This housing, 600 a year, holds the cylinder of an indoor air gripper at up to 7 bar: a 30 mm piston, 23 mm long, strokes 7.6 mm between 1 mm bumpers, its 10 mm rod runs in a 13 x 12 mm bush ahead of a clipped 14 x 2.8 mm lip seal, and an 8.6 mm cap under a DIN 472 31 x 1.2 ring closes the rear. From the rear face and the axis, two 12 mm thick fingers turn on stepped 6/4.5 mm pins 83 mm forward and 21.5 mm to each side, under 580 N, and the rod's 15 mm fork comes back to 69 mm. Hosts use M4 or M5 screws 39 mm apart, 4 mm dowels 10 mm ahead, or rear M5 screws 42 mm apart, dowels 32 mm apart and 13.5 mm low; two M5 fittings and two 4 mm switches also fit.

Pressure is no problem: at 36 mm thick, the cylinder's thinnest wall under pressure is 2.5 mm, beside the widened bore at the rear port, and 0.7 × 15.5 / 2.5 = 4.3 MPa. Only 2.2 mm parts the rear port's thread from the drill point of the rear screw hole next to it, but that port is small: 0.7 × 2.5 / 2.2 = 0.8 MPa. The rear M5 screws set the width; 52 mm leaves 2.5 mm outside their threads.

I turn the cylinder and then mill the flats, from 6061-T6 bar, and anodise it. Bore, seal recess and bush seat are all cut from the rear. The bore is 45 mm deep. Its mouth is 31 mm and narrows through a 20° cone, so O-rings slide in uncut. The bore widens again round the rear port for the same reason.

A 12.1 mm slot, open at the front and sides, takes the fingers between cheeks 8.95 mm thick. An 18 mm pocket behind it, down to 68 mm, clears the fork. Only 1.5 mm of metal stands outside each 6 mm pin hole, the price of pins so far apart.

The broad-face screws sit 56 mm from the rear, ahead of the bore. Their 4.2 mm hole clears M4 and is the tapping size for M5.

The part in build123d (millimetres):

```python
"""Body."""

from math import radians, tan
from build123d import *

BORE = 30
LEAD = 0.3  # lead-in chamfer of holes and seats
TAP_DRILL = {3: 2.5, 4: 3.3, 5: 4.2}
REAM_STOCK = 0.2  # on the diameter
WIDTH, THICK, LENGTH = 52, 36, 100
TAIL_D, TAIL_L, BARREL_D = 57, 50.5, 61
STEP_Z, STEP_CHAMFER = 75, 1
HEAD_T, HEAD_CLIP, HEAD_EDGE = 30, 4.5, 0.4
SLOT_W = 12.1  # before anodising; open at the front and the sides; its floor lies level with the step
POCKET_W, POCKET_R, POCKET_Z = 18, 4.5, 68  # room for the fork
PIVOT_X, PIVOT_Z, PIVOT_D, PIVOT_SINK = 21.5, 83, 6, 0.5
SPIGOT_D, SPIGOT_SINK_ANGLE = 4.5, 118  # the lower cheek's hole is smaller, and stops the pin's shoulder
MOUNT_X, MOUNT_Z, MOUNT_BORE_D, MOUNT_BORE_L = 19.5, 56, 8, 4.5  # counterbores for ISO 4762 M4
MOUNT_M, MOUNT_THREAD, MOUNT_EDGE = 5, 10, 0.15  # the same holes take M5 screws from the underside
REAR_X, REAR_M, REAR_THREAD, REAR_DRILL = 21, 5, 8, 10.5  # end mounting
DOWEL_D, DOWEL_L, DOWEL_DRILL = 4, 6, 7  # H7 holes for the host's ISO 8734 dowels, two in each mounting face
DOWEL_Z, REAR_DOWEL_X, REAR_DOWEL_Y = 66, 16, -13.5  # in the underside they lie in line with the screws
PORT_ZS, PORT_M, PORT_THREAD, PORT_DRILL = (16, 43), 5, 5.5, 7.5  # M5 x 0.8 air ports (open, close)
PORT_SEAT_D, PORT_SEAT_L, PORT_WAY_D = 9, 0.5, 2  # gasket seat and air drilling
SWITCH_X, SWITCH_Y, SWITCH_D, SWITCH_L = -19, 7.5, 4.2, 48  # C-slots for 4 mm round switches, where the magnet gives 7 mT
SWITCH_DEPTH, SWITCH_MOUTH = 2.5, 2.5  # from a slot's lips to its axis, and between the lips
CHANNEL_W, CHANNEL_L = 4.6, 49  # each slot lies in the floor of a channel for the lead and the screwdriver
WINDOW_L = 26  # here the lips are cut away: a switch drops in from the side with the rear bolted down
RING_Z, RING_GROOVE_D, RING_GROOVE_W = 2.6, 32.7, 1.3  # groove for DIN 472 31 x 1.2
SEAT_D, SEAT_ANGLE = 31, 20  # both O-rings pass the mouth untouched; the cap's seat cone leads them into the bore
RELIEF_W = 2.8  # round the rear port the bore widens to the seat's size, so that no seal meets the drilling's edge
BORE_L = 45
CLIP_D, CLIP_EDGE, CLIP_GROOVE_D, CLIP_GROOVE_W = 19, 1.5, 20, 1.1  # bore and groove for DIN 472 19 x 1
SHIM_D = 18
SHIM_T = 1
SHIM_PLAY = 0.1
GLAND_D, GLAND_L = 14, 3.2  # recess for a lip seal 10 x 14 x 2.8, open to the cylinder
BUSH_D = 13
BUSH_L = 12
ROD_WAY_D = 11.5  # stops the bush, and leaves a face for a drift
CAP_RIM = 2
CAP_PLAY, CAP_FLOAT = 0.12, 0.25  # across and along, before anodising; air and piston keep the cap on the ring
RING_T = 1.2
RING_GROOVE_END = RING_Z + RING_GROOVE_W
CAP_Z = RING_Z + RING_T
SEAT_CONE_L = (SEAT_D - BORE) / 2 / tan(radians(SEAT_ANGLE))
SEAT_Z = CAP_Z + CAP_RIM + CAP_FLOAT - CAP_PLAY / 2 / tan(radians(SEAT_ANGLE))
RELIEF_Z, RELIEF_END = PORT_ZS[0] - RELIEF_W / 2, PORT_ZS[0] + RELIEF_W / 2
CLIP_Z = BORE_L + CLIP_EDGE
SHIM_Z, SHIM_SEAT_D = CLIP_Z + CLIP_GROOVE_W, SHIM_D + SHIM_PLAY
GLAND_Z = SHIM_Z + SHIM_T
BUSH_Z = GLAND_Z + GLAND_L
BUSH_END = BUSH_Z + BUSH_L
ON_BASE = (Align.CENTER, Align.CENTER, Align.MIN)
UNDER_FACE = (Align.CENTER, Align.CENTER, Align.MAX)


def half_section(*points):
    """Half the section of a turned shape, from (diameter, z) points."""
    with BuildSketch(Plane.XZ) as section:
        Polygon(*[(d / 2, z) for d, z in points], align=None)
    return section.sketch


def drilled(d, depth, angle=140):
    """The room that a drill leaves under z = 0: full size down to depth, then its point."""
    with BuildPart() as room:
        revolve(half_section((0, 0), (d, 0), (d, -depth), (0, -depth - d / 2 / tan(radians(angle / 2)))), Axis.Z)
    return room.part


def tapped(m, thread, depth):
    """The room of a blind tapped hole under z = 0, with its chamfer."""
    with BuildPart() as room:
        revolve(half_section((0, 0), (m + 2 * LEAD, 0), (m, -LEAD), (m, -thread), (0, -thread)), Axis.Z)
        add(drilled(TAP_DRILL[m], depth))
    return room.part


def reamed(d, length, depth):
    """The room of a blind reamed hole under z = 0, with its chamfer."""
    with BuildPart() as room:
        revolve(half_section((0, 0), (d + 2 * LEAD, 0), (d, -LEAD), (d, -length), (0, -length)), Axis.Z)
        add(drilled(d - REAM_STOCK, depth))
    return room.part


tapped_mount = tapped(MOUNT_M, MOUNT_THREAD, THICK / 2)
tapped_rear = tapped(REAR_M, REAR_THREAD, REAR_DRILL)
tapped_port = tapped(PORT_M, PORT_THREAD, PORT_DRILL)
dowel_hole = reamed(DOWEL_D, DOWEL_L, DOWEL_DRILL)
switch_bore = drilled(SWITCH_D, SWITCH_L)
cylinder = half_section(
    (0, 0), (SEAT_D + 2 * LEAD, 0), (SEAT_D, 2 * LEAD),
    (SEAT_D, RING_Z), (RING_GROOVE_D, RING_Z), (RING_GROOVE_D, RING_GROOVE_END), (SEAT_D, RING_GROOVE_END),
    (SEAT_D, SEAT_Z), (BORE, SEAT_Z + SEAT_CONE_L),
    (BORE, RELIEF_Z - SEAT_CONE_L), (SEAT_D, RELIEF_Z), (SEAT_D, RELIEF_END), (BORE, RELIEF_END + SEAT_CONE_L), (BORE, BORE_L),
    (CLIP_D + 2 * LEAD, BORE_L), (CLIP_D, BORE_L + LEAD), (CLIP_D, CLIP_Z), (CLIP_GROOVE_D, CLIP_Z), (CLIP_GROOVE_D, SHIM_Z),
    (SHIM_SEAT_D, SHIM_Z), (SHIM_SEAT_D, GLAND_Z), (GLAND_D + LEAD, GLAND_Z), (GLAND_D, GLAND_Z + LEAD), (GLAND_D, BUSH_Z),
    (BUSH_D + LEAD, BUSH_Z), (BUSH_D, BUSH_Z + LEAD), (BUSH_D, BUSH_END), (ROD_WAY_D, BUSH_END), (ROD_WAY_D, STEP_Z), (0, STEP_Z),
)
top = Plane((0, THICK / 2, 0), x_dir=(1, 0, 0), z_dir=(0, 1, 0))
bottom = Plane.XZ.offset(THICK / 2)
rear = Plane((0, 0, 0), x_dir=(1, 0, 0), z_dir=(0, 0, -1))
with BuildPart() as body:
    # Head, with clipped corners and broken edges
    with BuildSketch(Plane.XZ) as head:
        with Locations((0, STEP_Z)):
            Rectangle(WIDTH, LENGTH - STEP_Z, align=(Align.CENTER, Align.MIN))
        chamfer(head.vertices().group_by(Axis.Y)[-1], HEAD_CLIP)
    extrude(amount=HEAD_T / 2, both=True)
    chamfer([e for e in body.edges() if abs(e.center().Y) > 1 and e.center().Z > STEP_Z + 1], HEAD_EDGE)

    # Cylinder block: its corners are what is left of the turned diameters
    for d, start, end in ((TAIL_D, 0, TAIL_L), (BARREL_D, TAIL_L, STEP_Z)):
        with BuildSketch(Plane.XY.offset(start)):
            Rectangle(WIDTH, THICK)
            Circle(d / 2, mode=Mode.INTERSECT)
        extrude(amount=end - start)
    with BuildSketch(Plane.YZ):
        with Locations((THICK / 2, STEP_Z), (-THICK / 2, STEP_Z)):
            RegularPolygon(STEP_CHAMFER, 4)
    extrude(amount=WIDTH / 2, both=True, mode=Mode.SUBTRACT)

    # Cap seat, bore with its port relief, the rod seal's recess and the bush seat
    revolve(cylinder, Axis.Z, mode=Mode.SUBTRACT)

    # Finger slot with its lead-ins, fork pocket and pivot holes
    with Locations((0, 0, STEP_Z)):
        Box(WIDTH, SLOT_W, LENGTH - STEP_Z, align=ON_BASE, mode=Mode.SUBTRACT)
    with BuildSketch(Plane.YZ):
        with Locations((0, LENGTH)):
            RegularPolygon(SLOT_W / 2 + HEAD_EDGE, 4)
    extrude(amount=WIDTH / 2, both=True, mode=Mode.SUBTRACT)
    with BuildSketch(Plane.XY.offset(STEP_Z)):
        with Locations((-WIDTH / 2, 0), (WIDTH / 2, 0)):
            RegularPolygon(SLOT_W / 2 + HEAD_EDGE, 4)
    extrude(amount=LENGTH - STEP_Z, mode=Mode.SUBTRACT)
    with BuildSketch(Plane.XY.offset(POCKET_Z)):
        RectangleRounded(POCKET_W, SLOT_W, POCKET_R)
    extrude(amount=STEP_Z - POCKET_Z, mode=Mode.SUBTRACT)
    for x in (-PIVOT_X, PIVOT_X):
        with Locations(Plane((x, HEAD_T / 2, PIVOT_Z), z_dir=(0, 1, 0))):
            CounterSinkHole(PIVOT_D / 2, PIVOT_D / 2 + PIVOT_SINK, HEAD_T / 2, 90)
        with Locations(Plane((x, -SLOT_W / 2, PIVOT_Z), z_dir=(0, 1, 0))):
            CounterSinkHole(SPIGOT_D / 2, SPIGOT_D / 2 + LEAD, HEAD_T / 2, SPIGOT_SINK_ANGLE)
        with Locations(Plane((x, -HEAD_T / 2, PIVOT_Z), z_dir=(0, -1, 0))):
            CounterSinkHole(SPIGOT_D / 2, SPIGOT_D / 2 + LEAD, HEAD_T / 2, 90)

    # Mounting and dowel holes: in the broad faces, and in the rear
    with Locations(top), Locations((-MOUNT_X, -MOUNT_Z), (MOUNT_X, -MOUNT_Z)):
        CounterSinkHole(MOUNT_BORE_D / 2, MOUNT_BORE_D / 2 + LEAD, MOUNT_BORE_L, 90)
        with Locations((0, 0, -MOUNT_BORE_L)):
            CounterSinkHole(TAP_DRILL[MOUNT_M] / 2, TAP_DRILL[MOUNT_M] / 2 + MOUNT_EDGE, THICK / 2, 90)
    with Locations(bottom), Locations((-MOUNT_X, MOUNT_Z), (MOUNT_X, MOUNT_Z)):
        add(tapped_mount, mode=Mode.SUBTRACT)
    with Locations(rear), Locations((-REAR_X, 0), (REAR_X, 0)):
        add(tapped_rear, mode=Mode.SUBTRACT)
    with Locations(bottom), Locations((-MOUNT_X, DOWEL_Z), (MOUNT_X, DOWEL_Z)):
        add(dowel_hole, mode=Mode.SUBTRACT)
    with Locations(rear), Locations((-REAR_DOWEL_X, -REAR_DOWEL_Y), (REAR_DOWEL_X, -REAR_DOWEL_Y)):
        add(dowel_hole, mode=Mode.SUBTRACT)

    # Air ports in the right side
    with Locations(Plane.YZ.offset(WIDTH / 2 - PORT_SEAT_L)), Locations(*[(0, z) for z in PORT_ZS]):
        Cylinder(PORT_SEAT_D / 2, PORT_SEAT_L, align=ON_BASE, mode=Mode.SUBTRACT)
        add(tapped_port, mode=Mode.SUBTRACT)
        Cylinder(PORT_WAY_D / 2, (WIDTH - BORE) / 2, align=UNDER_FACE, mode=Mode.SUBTRACT)

    # Switch slots in the left side: the round bore, then channel, mouth and drop-in window
    with Locations(rear), Locations((SWITCH_X, -SWITCH_Y), (SWITCH_X, SWITCH_Y)):
        add(switch_bore, mode=Mode.SUBTRACT)
    for width, length, floor in ((CHANNEL_W, CHANNEL_L, SWITCH_X - SWITCH_DEPTH), (SWITCH_MOUTH, SWITCH_L, SWITCH_X), (CHANNEL_W, WINDOW_L, SWITCH_X)):
        with BuildSketch(Plane.YZ.offset(floor)):
            with Locations((-SWITCH_Y, 0), (SWITCH_Y, 0)):
                SlotOverall(2 * length, width, rotation=90)
        extrude(amount=-WIDTH / 2, mode=Mode.SUBTRACT)

result = body.part
```
